Background: a small servo turns this shaft to push a plastic nut to and fro. Positions run rearward from the outer face of the frame's front wall, in mm.

Requirements:
- Front bearing: 0.85 bore, from 0.05 to 0.7. Rear bearing: 0.6 bore, from 15.9 to 16.55.
- Nut: M0.8 x 0.2 right hand, 4.3 long, working between 1.6 and 15.0.
- A plastic gear with a 0.75 bore sits from -1.65 to -0.05, and a plastic collar with a 0.5 bore from 16.65 to 17.75. Both bores are +0.005/-0.055. Gear and collar carry all thrust, and must neither slip nor creep.
- The shaft goes in from the front, through the front bearing, nut and rear bearing, with the gear already on. It floats 0.1 each way.
- Load on the nut: 3 N either way, 2.15 off the axis. Torque 1.3 mN·m with the motor stalled, speed 17,300 rpm.
- 200,000 a year, in damp air.

Assembly from the front settles the shape: behind the gear seat no diameter may exceed the 0.8 mm thread, and the tail must pass through the nut. The tail is therefore 0.55 mm, just under the nut's minor diameter of about 0.58 mm, and also forms the rear journal.

The offset load bends the shaft with 3 × 2.15 = 6.5 N·mm. If one section took it all, the 0.555 mm thread root would see 385 MPa, so I use a boron steel, hardened after forming. Blackening gives some protection against damp.

The blank is reduced from wire, and the thread and knurls are rolled, which wastes no metal. Both seats are held to 0/-0.045 mm, so that even the loosest pair has no gap and the knurls bite. The tail's knurl may measure 0.58 mm across at most, as it too must pass through the nut.

The step to the tail stays about 0.3 mm short of the rear wall through the float, so it never takes thrust. The tail's end is rounded to find the bores. It runs on 2.5 mm past the collar.

CAD program (build123d, mm):

```python
"""Lead screw. Along z from the gear's end, which lies at -1.65 in the frame: a knurled seat, the front journal, the rolled thread, and the tail with the rear journal and the collar's knurl.
Thread and knurls are drawn plain: the thread runs from z = 2.5 to 17.0, the knurls from 0.1 to 1.55 and from 18.45 to 19.4."""

import math
from build123d import *

SCREW_D = 0.8
SCREW_L = 21.9
SCREW_CHAMFER = 0.1
TAIL_D, TAIL_R = 0.55, 0.2  # the plain tail is the rear journal, and passes through the nut's thread
THREAD_TO, TAIL_FROM = 17.0, 17.15  # the step stays clear of the rear wall even in a short, dry and cold frame


def corners(sketch, places):
    """The sketch's corners at these places."""
    return [v for v in sketch.vertices() if any(math.dist((v.X, v.Y), place) < 1e-4 for place in places)]


r, tail_r = SCREW_D / 2, TAIL_D / 2
with BuildPart() as screw:
    with BuildSketch(Plane.XZ) as half:
        Polygon((0, 0), (r, 0), (r, THREAD_TO), (tail_r, TAIL_FROM), (tail_r, SCREW_L), (0, SCREW_L), align=None)
        chamfer(corners(half, [(r, 0)]), SCREW_CHAMFER)
        fillet(corners(half, [(tail_r, SCREW_L)]), TAIL_R)
    revolve(axis=Axis.Z)

result = screw.part
```
